At the end of each arm of a spraying drone, one housing carries the motor and shuts in its controller. Origin: the rotor's axis at the height of the arm tube's axis; x points outward, z up.

- Arm tube: 30 mm, along x, ending at x -42, with a 4 mm dowel hole in its underside at x -76. A separate cap closes over it with four M3 screws at x -82 and -68, y ±19.5.
- A rubber cable seal for a 22 mm hole follows the tube's end; its head, 29.6 mm across and 2 mm thick, lies between the tube and the wall.
- Motor: 75.5 mm flange over a gasket at z 13; 70 mm spigot down to z 11; four M3 screws from below at (±17, ±25).
- Controller: x -26 to 28, y ±17, from z 0 to 9; only its foot, x 5 to 28, goes down to z -12.6, with two M3 at (16, ±10). It must shed heat through the foot.
- Nozzle fitting below: two M3 at x -5, y ±14.2; a 6 mm hose between them.
- Lamp stem: 8 mm, at the outer end, z -3.
- Lift 108 N, torque 3.2 N m; rain and pesticide. 3,000 a year.

Heat decides the material: the controller's foot needs a metal floor. At 3,000 a year a die casting in A380 gives the bowl, tube bed and screw pillars in one shot, and only holes and threads are left for a drilling jig. Powder coating keeps the pesticide off.

The floor is 2.4 mm thick. The wall is about 2.5 mm at the rim and thickens downward with its draft. Four pillars rise to z 11, where the motor's spigot lands on them, so metal and not screw torque sets the gasket's squeeze. The motor screws sit in deep wells inside the pillars, reached from below.

The bed holds 46 mm of tube. Lift tries to prise the pod off about the tube's end: 108 N x 42 mm, over a mean 33 mm to the cap's screws, is about 140 N shared by four. A dowel in the bed clocks the pod, so the rotor stands upright without setting.

The model, in build123d:

```python
"""Pod base."""

import math
from build123d import *

DIE_OUTSIDE, DIE_INSIDE = 1.5, 2.5  # die castings
CLEAR_3 = 3.4
ROTOR_RADIUS = 702
TUBE_D = 30
TUBE_END = 660
DOWEL_SEAT = 3.97
POD_DOWEL_X = -76
POD_DOWEL_Z = -20.5
BUNG_HEAD = 2
POD_D, POD_TOP, POD_BOTTOM, POD_WALL = 76, 13, -15, 2.4
CRADLE_START, CRADLE_D, CRADLE_GAP, CRADLE_EAR = -88, 35.6, 0.6, 6
CRADLE_SCREWS = [(x, sy * 19.5) for x in (-82, -68) for sy in (1, -1)]
CRADLE_FINS = range(-85, -44, 6)
BASE_SCREWS = [(sx * 17, sy * 25) for sx in (1, -1) for sy in (1, -1)]
POD_FLOOR = POD_BOTTOM + POD_WALL
CONTROLLER_SCREWS = [(16, 10), (16, -10)]
POD_LEAD_WAY, LAMP_Z, LAMP_STEM = 22, -3, 8  # the lead way passes the plug on the controller's power lead
DROP_X, DROP_SCREW_PITCH, DROP_HOLE = -5, 28.4, 16
BASE_SPIGOT = 2
X = Vector(1, 0, 0)
Z = Vector(0, 0, 1)
CUT, KEEP = Mode.SUBTRACT, Mode.INTERSECT
SIDES = (1, -1)


def tan(degrees):
    return math.tan(math.radians(degrees))


def peg(at, way, d, length, draft=0.0):
    """A round boss or hole that starts at diameter d and narrows along its way."""
    plane = Plane(origin=at, z_dir=way)
    return Solid.make_cone(d / 2, d / 2 - length * tan(draft), length, plane) if draft else Solid.make_cylinder(d / 2, length, plane)


def outline(points, radius=0.0):
    """A polygon in plan with its corners rounded."""
    area = sum(a[0] * b[1] - a[1] * b[0] for a, b in zip(points, points[1:] + points[:1]))
    face = Face(Wire.make_polygon([(*p, 0) for p in (points if area > 0 else points[::-1])]))
    return face.fillet_2d(radius, face.vertices()) if radius else face


def inset(points, by):
    """The corners of an anticlockwise polygon whose sides are moved inward."""
    out = []
    for a, b, c in zip(points[-1:] + points[:-1], points, points[1:] + points[:1]):
        m, n = ((Vector(*q) - Vector(*p)).normalized().cross(-Z) for p, q in ((a, b), (b, c)))
        out.append(tuple(Vector(*b) + (m + n) * (by / (1 + m.dot(n))))[:2])
    return out


def prism(points, z0, z1, draft=0.0, radius=0.0):
    """An anticlockwise polygon drawn from z0 to z1, narrowing by its draft."""
    if not draft:
        return Solid.extrude(Pos(0, 0, z0) * outline(points, radius), Z * (z1 - z0))
    foot, top = [(*p, z0) for p in points], [(*p, z1) for p in inset(points, abs(z1 - z0) * tan(draft))]
    walls = [[foot[k - 1], foot[k], top[k], top[k - 1]] for k in range(len(points))]
    solid = Solid(Shell([Face(Wire.make_polygon(corners)) for corners in (foot, top, *walls)]))
    return solid.fillet(radius, [e for e in solid.edges() if abs((e @ 1).Z - (e @ 0).Z) > 0.01]) if radius else solid


def oblong(x0, x1, y0, y1):
    x0, x1, y0, y1 = *sorted((x0, x1)), *sorted((y0, y1))
    return [(x0, y0), (x1, y0), (x1, y1), (x0, y1)]


def mirrored(half):
    """A whole outline from its half on +y, given anticlockwise."""
    return half + [(x, -y) for x, y in half[::-1] if y]


def lathe(profile):
    """The solid of a profile of (radius, z) about Z."""
    return Solid.revolve(Face(Wire.make_polygon([(r, 0, z) for r, z in profile])), 360, Axis.Z)


def drilled(d, depth):
    """A blind hole up Z, with the drill's point."""
    return lathe([(0, 0), (d / 2, 0), (d / 2, depth), (0, depth + d / 2 * tan(31))])


def along_x(shape):
    """A shape drawn along Z, laid along the arm."""
    return Plane.YZ.location * shape


def pod_room(top):
    """The room in the pod's bowl."""
    r, floor = POD_D / 2 - POD_WALL - 0.2, POD_FLOOR
    lean = tan(DIE_INSIDE)
    low = r - (POD_TOP - floor) * lean
    return lathe([(0, floor), (low - 1.5, floor), (low + 1.5 * lean, floor + 1.5), (r + (top - POD_TOP) * lean, top), (0, top)])


def pod_screw_wells():
    """The motor's screws sit deep in these."""
    return [peg((x, y, POD_BOTTOM), Z, 8.4, POD_TOP - BASE_SPIGOT - 3 - POD_BOTTOM, DIE_INSIDE) for x, y in BASE_SCREWS]


def cradle(side, end):
    """One half of the tube clamp, with its flange, ears and cooling fins."""
    with BuildPart() as half:
        add(peg((CRADLE_START, 0, 0), X, CRADLE_D, end - CRADLE_START))
        add([along_x(lathe([(0, x - 1.3), (CRADLE_D / 2 - 0.5, x - 1.3), (CRADLE_D / 2 + 1.2, x - 0.7), (CRADLE_D / 2 + 1.2, x + 0.7), (CRADLE_D / 2 - 0.5, x + 1.3), (0, x + 1.3)]))
             for x in CRADLE_FINS])
        add(prism(oblong(CRADLE_START, end, -30, 30), side * CRADLE_GAP, side * 30, DIE_OUTSIDE), mode=KEEP)
        add([peg((x, y, side * CRADLE_GAP), Z * side, 8, CRADLE_EAR, 3) for x, y in CRADLE_SCREWS])
        add(prism(oblong(CRADLE_START + 2, -60, -21, 21), side * CRADLE_GAP, side * (CRADLE_GAP + 3), 3))
        add([peg((x, y, side * (CRADLE_GAP + CRADLE_EAR)), Z * side, 6.2, 12, -3) for x, y in CRADLE_SCREWS], mode=CUT)
    return half.part


def tube_bed():
    """The room for the arm tube, and for the cable seal's head beyond its end."""
    end = TUBE_END + BUNG_HEAD - ROTOR_RADIUS
    return (peg((CRADLE_START, 0, 0), X, TUBE_D, end + 2 - CRADLE_START) & prism(oblong(2 * CRADLE_START, end, -20, 20), -TUBE_D / 2 - 1, TUBE_D, -DIE_INSIDE)).solid()


def pod_casting():
    r, high, deep = POD_D / 2 + 0.3, POD_TOP + CRADLE_GAP, -CRADLE_GAP - POD_BOTTOM
    foot = r - deep * tan(DIE_OUTSIDE)
    flare = mirrored([(-20, 31), (-40, 23.5), (-62, 20.5)])
    with BuildPart() as pillar:  # under each motor screw, running into the wall
        with BuildSketch(Plane.XY.offset(POD_BOTTOM + 1)):
            Circle(6.3)
            Rectangle(6.5, 12.6, align=(Align.MIN, Align.CENTER))
        extrude(amount=POD_TOP - BASE_SPIGOT - POD_BOTTOM - 1, taper=DIE_INSIDE)
    with BuildPart() as pod:
        add(lathe([(0, POD_BOTTOM), (foot, POD_BOTTOM), (r, -CRADLE_GAP), (r - high * tan(DIE_OUTSIDE), POD_TOP), (0, POD_TOP)]))
        fillet(pod.edges().sort_by(Axis.Z)[0], 2.5)
        add(cradle(-1, -30))
        add(prism(flare, -CRADLE_GAP, -CRADLE_GAP - 4, 5))
        add(peg((POD_DOWEL_X, 0, -TUBE_D / 2), -Z, 9, -POD_DOWEL_Z - TUBE_D / 2, 3))
        add(pod_room(POD_TOP), mode=CUT)
        add([Pos(x, y) * Rot(0, 0, math.degrees(math.atan2(y, x))) * pillar.part for x, y in BASE_SCREWS])
        add([peg((DROP_X, s * DROP_SCREW_PITCH / 2, POD_BOTTOM + 1), Z, 7.5, 10.5, 3) for s in SIDES])
        add(pod_screw_wells(), mode=CUT)
        add(tube_bed(), mode=CUT)
        add(peg((DROP_X, 0, POD_BOTTOM), Z, DROP_HOLE, POD_WALL), mode=CUT)
    return pod.part


with BuildPart() as pod:
    add(pod_casting())
    add(peg((TUBE_END - ROTOR_RADIUS, 0, 0), X, POD_LEAD_WAY, 12), mode=CUT)
    add(peg((POD_D / 2 + 1, 0, LAMP_Z), -X, LAMP_STEM, 6), mode=CUT)
    add([peg((x, y, 0), Z, CLEAR_3, POD_TOP) for x, y in BASE_SCREWS], mode=CUT)
    add([peg((x, y, 0), -Z, 3, 8) for x, y in CRADLE_SCREWS], mode=CUT)  # M3
    add([peg((DROP_X, s * DROP_SCREW_PITCH / 2, POD_BOTTOM), Z, 3, 7) for s in SIDES], mode=CUT)  # M3, blind
    add([Pos(DROP_X, s * DROP_SCREW_PITCH / 2, POD_BOTTOM) * drilled(2.5, 8.5) for s in SIDES], mode=CUT)
    add([peg((x, y, POD_BOTTOM), Z, CLEAR_3, POD_WALL) for x, y in CONTROLLER_SCREWS], mode=CUT)
    add(peg((POD_DOWEL_X, 0, 0), -Z, DOWEL_SEAT, TUBE_D), mode=CUT)

result = pod.part
```
